At the end of a rotating beam line, a platform must carry the measuring and moving parts of the nozzle. It closes against the lower edges of two girder plates, 38 mm thick and centred 362 mm to each side of the beam. Below it hang three dose chambers with a 260 x 270 mm window and bolts at 310 x 300, and two steel guides, 80 wide, whose inner faces lie at x = ±205. A linear actuator, 2 kN and 3 kN at its peak, hangs beside them at y = -212 on four M6, 54 mm square. Three circuit boards with holes at 56 x 90 lie on top at x = -290, y = -140, 20 and 180. The sliding snout, 55 kg, has its centre up to 560 mm below and may lie level. Eight a year.

Everything here refers to the beam, so one flat plate with one drilling jig sets all the positions. I use S355, because the steel guides are then welded straight to it.

The outline is 762 x 500 mm, flush with the girder's outer faces, and the opening matches the chambers' window. Four M10 screws go up into the girder plates' edges, so the loaded deck comes off downward.

With the snout lying level, 55 x 9.81 x 0.56 m = 302 N m turns the plate. The snout slides along the guides and can't push or pull them lengthwise, so each guide bends the plate at its foot with half of that, 151 N m. If it all went to one side of the foot, an 80 mm strip of 12.7 plate would see 70 MPa.

The worst case is a snout that runs against something solid outside, with the actuator at its 3 kN. Half of that goes to each girder plate: 1500 N x 335 mm = 503 N m at the actuator's screws. The strip between opening and edge is 115 mm wide, or 103 without the two holes, and sees 181 MPa, about half of what S355 bears before it yields.

Chambers and actuator have M6 threads in the plate, and the boards M3. A 12 mm hole beside each board takes its lead down to its chamber.

The part in OpenSCAD (millimetres):

```openscad
// Nozzle deck.

$fn = 96;

HEAVY = 38.1;
HALF = 12.7;

function grid(w, h, x = 0, y = 0) =
    [for (i = [-1, 1], j = [-1, 1]) [x + i * w / 2, y + j * h / 2]];

GAP = 685.8;
OUTER = GAP / 2 + HEAVY;
DECK_HALF = 250;
APERTURE = [260, 270];
CHAMBER_BOLTS = grid(310, 300);
ACTUATOR_Y = -212;
DECK_SCREWS = grid(2 * OUTER - HEAVY, 2 * DECK_HALF - 100);
DOSE_BOARDS = [for (y = [-140, 20, 180]) [-290, y]];
DOSE_WAY = [15, -80];  // from a dose board to its lead's hole in the deck
CLEAR_M10 = 11;
ACTUATOR_BOLTS = grid(54, 54, y = ACTUATOR_Y);

module bore(d, at) {
    for (q = at)
        translate(q)
            circle(d = d);
}

module rounded(size, r) {
    offset(r = r)
        square([size[0] - 2 * r, size[1] - 2 * r], center = true);
}

module nozzle_deck() {
    linear_extrude(HALF)
        difference() {
            rounded([2 * OUTER, 2 * DECK_HALF], 15);
            rounded(APERTURE, 20);
            bore(CLEAR_M10, DECK_SCREWS);
            bore(6, concat(CHAMBER_BOLTS, ACTUATOR_BOLTS));
            for (at = DOSE_BOARDS) {
                bore(3, grid(56, 90, at[0], at[1]));
                bore(12, [at + DOSE_WAY]);
            }
        }
}

nozzle_deck();
```
